The lower half of a hollow floor tile, closed by a flat steel cover and then filled with cement slurry. Heights are from the cover's underside.

- The cover is 597.4 mm square with 4 mm corners. Its skirt ends 5.2 mm down and must stand on this part all round.
- The tile rests on seats that reach inward to a 584 mm square. Below them it hangs between beams 579 mm apart, whose tops lie 3 mm under the seats; about 0.5 mm of play a side is wanted.
- Pedestal heads lie 39.4 mm down, under the corners.
- Slurry enters and air leaves by two holes, closed by plugs with a 16 mm neck and a 20 mm flange.
- Load: 2,950 N on a 25 mm square anywhere, with 2.5 mm of sag at most.
- Static leaves through the seats.
- 200,000 a year.

This is the tension skin, so it wants depth and a firm tie to the cover. I deep draw it from 1.2 mm DC04. A border 32.4 mm deep overall runs round a field 18 mm below the cover, which saves cement.

From the field rise 64 domes on a 64 mm pitch. Their flat tops, about 7 mm wide, are spot welded to the cover. Their 42° sides and 12 mm top radius keep the stretch along a row to roughly 20 %; steeper sides would stretch the sheet more.

The rim is flat for the skirt above and the seats below, and its underside stays unpainted. The wall slopes 5°, to leave the die and to enter between the beams, and is 578 mm wide where it faces their flanks.

The two 16 mm holes are pierced last, in opposite corners of the border. With the tile face down these lie highest, so air escapes there.

The part in FreeCAD (millimetres):

```python
"""Pan."""

import FreeCAD as App
import Part
from FreeCAD import Vector
from math import cos, radians, sin, tan

MODULE = 600
PANEL, EDGE_H = MODULE - 0.2, 9  # GB/T 36340: 600 +0/-0.4
PANEL_T, LAMINATE_T = 35, 1.6
SHEET_T, PAN_T = 1, 1.2
TRIM_T = 1
GLUE = 0.2  # takes up the shell's scatter, as the trims are glued on in a jig of the panel's size
SHELL = PANEL - 2 * (TRIM_T + GLUE)
SKIRT = EDGE_H - LAMINATE_T - SHEET_T - PAN_T  # the top sheet turns down to the pan's rim and boxes the edge
SHELL_CORNER = 4
PAN_DEPTH = PANEL_T - LAMINATE_T - SHEET_T
PAN_MOUTH, PAN_CORNER, PAN_DRAFT = 576.8, 20, 5  # drops between the stringers with 0.5 a side
PAN_RIM_R, PAN_FLOOR_R = 2.5, 5
FIELD, FIELD_DEPTH, FIELD_CORNER, FIELD_SLOPE = 520, 18, 32, 45  # the floor within the deep border
DOMES, DOME_PITCH, DOME_D, DOME_SLOPE = 8, 64, 56, 42
DOME_TOP_R, DOME_FOOT_R = 12, 5
FILL_D, FILL_OFFSET = 16, 269.5  # in the border, uppermost at the pour: cement goes in at one corner, air out at the other
FILL_HOLES = [(way * FILL_OFFSET, way * FILL_OFFSET) for way in (-1, 1)]


def shift(depth, slope):
    """How far the corner of a sloped wall moves sideways at a depth into the sheet."""
    return depth * tan(radians(slope / 2))


def edges_at(shape, z, size):
    """Selects the edges at a height that lie within a centred square."""
    reach = size / 2 + 0.1
    box = App.BoundBox(-reach, -reach, z - 0.1, reach, reach, z + 0.1)
    return [edge for edge in shape.Edges if box.isInside(edge.BoundBox)]


def rounded_square(size, corner, z):
    c = size / 2 - corner
    arcs = [
        Part.makeCircle(corner, Vector(x, y, z), Vector(0, 0, 1), start, start + 90)
        for x, y, start in ((c, c, 0), (-c, c, 90), (-c, -c, 180), (c, -c, 270))
    ]
    edges = []
    for i, arc in enumerate(arcs):
        last = arcs[i - 1]
        side = Part.makeLine(last.valueAt(last.LastParameter), arc.valueAt(arc.FirstParameter))
        edges += [side, arc]
    return Part.Wire(edges)


def sloped_block(size, corner, start, end, spread):
    """A rounded square block whose walls move out by the spread from one height to the other."""
    sections = [
        rounded_square(size, corner, start),
        rounded_square(size + 2 * spread, corner + spread, end),
    ]
    return Part.makeLoft(sections, True, True)


def dome(depth):
    """One dome, blended into the field, with a flat top for its spot weld."""
    foot, z = DOME_D / 2 - shift(depth, DOME_SLOPE), -FIELD_DEPTH - depth
    top, rim = foot - FIELD_DEPTH / tan(radians(DOME_SLOPE)), DOME_PITCH / 2 - PAN_T
    top_r, foot_r = DOME_TOP_R - depth, DOME_FOOT_R + depth

    top_centre = Vector(top - shift(top_r, DOME_SLOPE), 0, -depth - top_r)
    foot_centre = Vector(foot + shift(foot_r, DOME_SLOPE), 0, z + foot_r)
    angles = [radians(a) for a in (0, DOME_SLOPE / 2, DOME_SLOPE)]
    top_arc = [top_centre + Vector(sin(a), 0, cos(a)) * top_r for a in angles]
    foot_arc = [foot_centre - Vector(sin(a), 0, cos(a)) * foot_r for a in reversed(angles)]

    outline = Part.makePolygon([
        foot_arc[-1],
        Vector(rim, 0, z),
        Vector(rim, 0, z - PAN_T),
        Vector(0, 0, z - PAN_T),
        Vector(0, 0, -depth),
        top_arc[0],
    ])
    section = Part.Wire([
        Part.Arc(*top_arc).toShape(),
        Part.makeLine(top_arc[-1], foot_arc[0]),
        Part.Arc(*foot_arc).toShape(),
        *outline.Edges,
    ])
    return Part.Face(section).revolve(Vector(0, 0, 0), Vector(0, 0, 1), 360)


def pan_form(depth):
    """A block on the pan's inside (depth 0) or outside (depth PAN_T); z = 0 is the top of the domes."""
    grow, inset = shift(depth, 90 - PAN_DRAFT), shift(depth, FIELD_SLOPE)
    rim, field, floor = -SKIRT - depth, -FIELD_DEPTH - depth, PAN_T - PAN_DEPTH - depth
    mouth = PAN_MOUTH + 2 * grow

    flange = Part.Face(rounded_square(SHELL, SHELL_CORNER, rim)).extrude(Vector(0, 0, PAN_T - rim))
    raised_field = sloped_block(
        FIELD - 2 * inset, FIELD_CORNER - inset, field, floor, (field - floor) / tan(radians(FIELD_SLOPE))
    )
    one_dome = dome(depth)
    steps = [(i - (DOMES - 1) / 2) * DOME_PITCH for i in range(DOMES)]
    domes = [one_dome.translated(Vector(x, y, 0)) for x in steps for y in steps]

    form = sloped_block(mouth, PAN_CORNER + grow, rim, floor, (floor - rim) * tan(radians(PAN_DRAFT)))
    form = form.makeFillet(PAN_FLOOR_R + depth, edges_at(form, floor, mouth))
    form = form.fuse(flange)
    form = form.makeFillet(PAN_RIM_R + PAN_T - depth, edges_at(form, rim, mouth))
    form = form.cut(raised_field)
    form = form.makeFillet(PAN_FLOOR_R + PAN_T - depth, edges_at(form, field, FIELD))
    form = form.makeFillet(PAN_FLOOR_R + depth, edges_at(form, floor, FIELD + 2 * (field - floor)))
    return form.cut(domes).removeSplitter()


outside, inside = pan_form(PAN_T), pan_form(0)
fill_holes = [Part.makeCylinder(FILL_D / 2, PANEL_T, Vector(x, y, -PANEL_T)) for x, y in FILL_HOLES]

result = outside.cut(inside).cut(fill_holes)
Part.show(result)
```
